A welding machine's table rests on a welded steel frame, and this is the member along each side, 240 a year. Measured from its front end, it fills the 926 mm between the front and rear members. Legs carry it from below at 115 and 812 mm, and cross members meet its inner face at 388, 698 and 808 mm. The table's underside lies 39 mm above the leg tops and must sit flat on it after welding. Two M8 screws come down through the table at 388 and 808 mm, with no access from below. Up to 1,700 N can bear between the legs.

A closed tube resists both bending and the twist from cross members welded to one side. I take 60 x 40 x 4 mm S235, sawn to 926 mm. With 1,700 N midway between the legs, the moment is 1,700 x 697 / 4 = 296 N m. On the faced tube's section modulus of about 7,000 mm³ that is 42 MPa, so strength is ample.

Flatness sets the wall. Welding pulls the frame out of true, so the top is faced by 1 mm afterwards. That brings the height to 39 mm and leaves 3 mm of wall on top.

An M8 thread cut in 3 mm would have only 2.4 turns, and a nut cannot be reached inside. So the two holes are 11 mm, for blind rivet nuts. A 0.5 mm countersink lets their heads sit flush, and the table touches only the faced steel.

The model, in FreeCAD:

```python
"""Side top tube. Its front end lies at y = -438, and z = 0 is 20 above its underside."""

import FreeCAD as App
import Part
from FreeCAD import Vector

TABLE_W = 1200
TABLE_Y = (-500, 550)
TOP_W, TOP_H, TOP_WALL, TUBE_R = 60, 40, 4, 6  # tubes under the table
FACING = 1  # the top of the frame is faced after welding
TOP_INSET = 32  # table edge to the middle of the tubes and their screws
CROSS_Y = (-50, 260, 370)  # middles of the cross tubes; the table screws sit at the first and the last
TOP_SEAT = TOP_H / 2 - FACING
SEAT_WALL = TOP_WALL - FACING
RING_Y = (TABLE_Y[0] + TOP_INSET, TABLE_Y[1] - TOP_INSET)
RIVET_NUT = {5: (7, 13), 8: (11, 17)}  # hole, length as set
DOWN = Vector(0, 0, -1)


def seats(shape, points, way, d, depth, lead_in=0.5):
    """Fitting bores with a lead-in chamfer."""
    for p in points:
        shape = shape.cut(Part.makeCylinder(d / 2, depth, p, way))
        shape = shape.cut(Part.makeCone(d / 2 + lead_in, d / 2, lead_in, p, way))
    return shape


def rivet_holes(shape, points, way, m, wall):
    """Countersunk holes for flush rivet nuts."""
    return seats(shape, points, way, RIVET_NUT[m][0], wall)


def rounded(span, a, b, r):
    """A bar along y, a wide and b high, with its long edges rounded."""
    length = span[1] - span[0]
    bar = Part.makeBox(a, length, b, Vector(-a / 2, span[0], -b / 2))
    edges = [e for e in bar.Edges if abs(e.BoundBox.YLength - length) < 1e-3]
    return bar.makeFillet(r, edges)


def box_tube(span, a, b, wall, r=TUBE_R):
    return rounded(span, a, b, r).cut(rounded(span, a - 2 * wall, b - 2 * wall, r - wall))


def top_tube(span):
    """A tube under the table, its top faced flat."""
    tube = box_tube(span, TOP_W, TOP_H, TOP_WALL)
    return tube.cut(Part.makeBox(TABLE_W, TABLE_Y[1] - TABLE_Y[0], TOP_H - TOP_SEAT,
                                 Vector(-TABLE_W / 2, TABLE_Y[0], TOP_SEAT)))


def make_side_top_tube():
    tube = top_tube((RING_Y[0] + TOP_W / 2, RING_Y[1] - TOP_W / 2))
    return rivet_holes(tube, [Vector(0, y, TOP_SEAT) for y in CROSS_Y[::2]], DOWN, 8, SEAT_WALL)


result = make_side_top_tube()
Part.show(result)
```
